This screw sets the tension of a drum's snares: a knob turns it, and a cord holder climbs along it. Datum: the floor of the hexagonal socket, 8 mm across flats, in the slider that carries it.

Above the floor, the holder has a blind M5 thread, 20 mm deep from below. Its lower end stands 7 mm up and must be able to move 3.5 mm down and 5 up, with at least 8 mm of thread engaged. Below the floor the slider has a 4.7 mm bore, crossed 5.5 mm down by a pin with a 4.8 mm hole. The knob has a 4.45 mm bore, starting 25 mm down, with its floor at 28.5; an M2.5 countersunk screw comes up through that floor, 5.5 mm beyond it.

Pull is 60 N, 130 at worst, toward the holder. When the cord is slack the bolt mustn't drop out. It runs in grease. We'll build 3,000 a year.

The bolt is cold-headed from C10C wire with its thread rolled, then nickel-plated. A 4.5 mm wire suits both jobs: it rolls up to M5 above and passes the slider's bore and the pin below.

The thread runs to 22 mm above the collar's underside, which keeps about 10 mm engaged at the loosest setting. A 7.5 mm collar, 1.5 high, sits in the socket with 0.3 mm of play under it. It carries no snare pull; it only keeps the bolt from dropping through when the cord is slack.

The shank reaches down to the knob's floor. Its end is knurled to grip the knob's bore and tapped M2.5, with 6.5 mm of thread for the screw that takes the pull. Round that thread the section is still 11 mm², so 130 N gives only 12 MPa. Wire size follows from the fits, then, and not from strength.

CAD program (CadQuery, mm):

```python
"""Bolt. Origin in the middle of the collar's underside, 0.3 mm above the socket's floor; z toward the holder."""

import cadquery as cq

COLLAR_H = 1.5
KNOB_TAP = (2.5, 0.45, 6.5, 8)
SLIDER_TOP = 11.5
SOCKET_AF = 8
SOCKET_FLOOR = 19
KNOB_Y = -29.5
KNOB_H = 9
KNOB_FLOOR = 2.5
BOLT_PLAY = 0.3
BOLT_D, BOLT_SHANK, BOLT_PITCH, BOLT_UP = 5, 4.5, 0.8, 22
BOLT_Y = SLIDER_TOP - SOCKET_FLOOR + BOLT_PLAY
BOLT_DOWN = BOLT_Y - KNOB_Y + KNOB_H - KNOB_FLOOR
BOLT_PLAIN = COLLAR_H + BOLT_PITCH + 0.1


def turned(*points):
    return cq.Workplane("XZ").polyline(points).close().revolve(360, (0, 0), (0, 1))


def tapped(d, pitch, thread, depth):
    """A blind tapped hole along +z, with the drill's point."""
    core = (d - pitch) / 2
    return turned((0, 0), (d / 2, 0), (d / 2, thread), (core, thread), (core, depth), (0, depth + 0.6 * core))


shank, collar = BOLT_SHANK / 2, SOCKET_AF / 2 - 0.25
bolt = turned((0, -BOLT_DOWN), (shank - 0.3, -BOLT_DOWN), (shank, 0.3 - BOLT_DOWN), (shank, 0), (collar, 0), (collar, COLLAR_H), (shank, COLLAR_H),
              (shank, BOLT_PLAIN), (BOLT_D / 2, BOLT_PLAIN), (BOLT_D / 2, BOLT_UP - 0.5), (shank - 0.3, BOLT_UP), (0, BOLT_UP))

result = bolt.cut(tapped(*KNOB_TAP).translate((0, 0, -BOLT_DOWN)))
```
